A robot vacuum's wheel is driven through a row of small double gears on fixed steel pins. This is the second of them. Heights in mm from the lower of the two bosses that it runs between.

- Pin 2 in diameter; upper boss at 10.8.
- Input: an acetal pinion of 13 teeth, shift +0.25, 13.8 away, at heights 4.9 to 10.7. Ratio 13:33.
- Output: to an acetal wheel of 38 teeth, shift −0.25, 15.3 away on the opposite side, at heights 0.1 to 4.9. Ratio 13:38.
- All teeth module 0.6, 20 degrees.
- Neighbouring gears leave a radius of 5.0 below height 4.9, and 10.7 above it.
- Torque up to 0.08 N m, about 810 rpm, both ways.

Each robot takes two, so 120,000 are needed a year.

Both neighbours are acetal, so this gear is PA6: unlike plastics wear each other less. It is one injection moulding, a wheel of 33 teeth and a pinion of 13.

The pinion is the weak end. It carries 0.08 / 0.0039 = 21 N over 4.8 mm of face, about 24 MPa with a form factor of 0.3, which nylon takes as a peak load. The pinion is 5.8 long and the wheel 4.8 wide, 10.6 together, which leaves 0.2 of end play between the bosses. Tip radii of 4.6 and 10.3 clear the neighbours by 0.4.

A solid wheel would sink and pull its teeth out of round. I core it from its outer face to leave a 2 mm web and a rim of 1.7 under the teeth. The gate sits on that rim's face, where nothing runs. The bore is 2.1, with a lead-in at both ends for the pin.

The model, in CadQuery:

```python
"""Second gear, drawn the other way up: z = 0 is the wheel's outer face, at height 10.7, and z points toward the lower boss."""

import math
import cadquery as cq


def polar(radius, degrees):
    return radius * math.cos(math.radians(degrees)), radius * math.sin(math.radians(degrees))


THIN = 2
LEAD = 0.3  # chamfer at the mouth of a bore
PRESSURE_ANGLE, SHIFT, ADDENDUM, BACKLASH = 20, 0.25, 0.92, 0.08
GEAR_PIN = 2
GEAR_RIM = 1.7  # under the teeth of a cored wheel
WHEEL_MODULE, WHEEL_PINION, WHEEL_TEETH = 0.6, 13, (28, 33, 38, 43)
GEAR_W, GEAR_L = 4.8, 10.6


def gear_teeth(count, module, z0, z1):
    """Involute spur teeth, one of them on +x; pinions are shifted out and wheels in. Gives the solid and the root radius."""
    shift, pressure = SHIFT if count < 17 else -SHIFT, math.radians(PRESSURE_ANGLE)
    pitch = module * count / 2
    base, root, tip = pitch * math.cos(pressure), pitch - module * (1.25 - shift), pitch + module * (ADDENDUM + shift)
    middle = 0.6 * base + 0.4 * tip

    def half(r):
        roll = math.acos(base / r)
        thick = (math.pi / 2 + 2 * shift * math.tan(pressure)) / count - BACKLASH / 4 / pitch
        return math.degrees(thick + math.tan(pressure) - pressure - math.tan(roll) + roll)

    outline, step = cq.Workplane("XY", origin=(0, 0, z0)), 360 / count
    for k in range(count):
        a = k * step
        foot = polar(root, a - half(base))
        outline = outline.lineTo(*foot) if k else outline.moveTo(*foot)
        outline = (
            outline.lineTo(*polar(base, a - half(base)))
            .threePointArc(polar(middle, a - half(middle)), polar(tip, a - half(tip)))
            .lineTo(*polar(tip, a + half(tip)))
            .threePointArc(polar(middle, a + half(middle)), polar(base, a + half(base)))
            .lineTo(*polar(root, a + half(base)))
        )
    return outline.close().extrude(z1 - z0), root


def running_bore(d, length):
    """The cutter for a straight bore with a lead-in at both mouths."""
    r = d / 2
    return (
        cq.Workplane("XZ")
        .polyline([(0, 0), (r + LEAD, 0), (r, LEAD), (r, length - LEAD), (r + LEAD, length), (0, length)])
        .close()
        .revolve(360, (0, 0), (0, 1))
    )


def cored_wheel(count, module, width, hub_r):
    """A gear's wheel from z = 0, cored from below between hub and rim."""
    wheel, root = gear_teeth(count, module, 0, width)
    core = cq.Workplane("XY").circle(root - GEAR_RIM).circle(hub_r).extrude(width - THIN)
    return wheel.cut(core)


count = WHEEL_TEETH[1]

pinion, _ = gear_teeth(WHEEL_PINION, WHEEL_MODULE, GEAR_W, GEAR_L)
result = (
    cored_wheel(count, WHEEL_MODULE, GEAR_W, 2.8)
    .union(pinion)
    .cut(running_bore(GEAR_PIN + 0.1, GEAR_L))
)
```
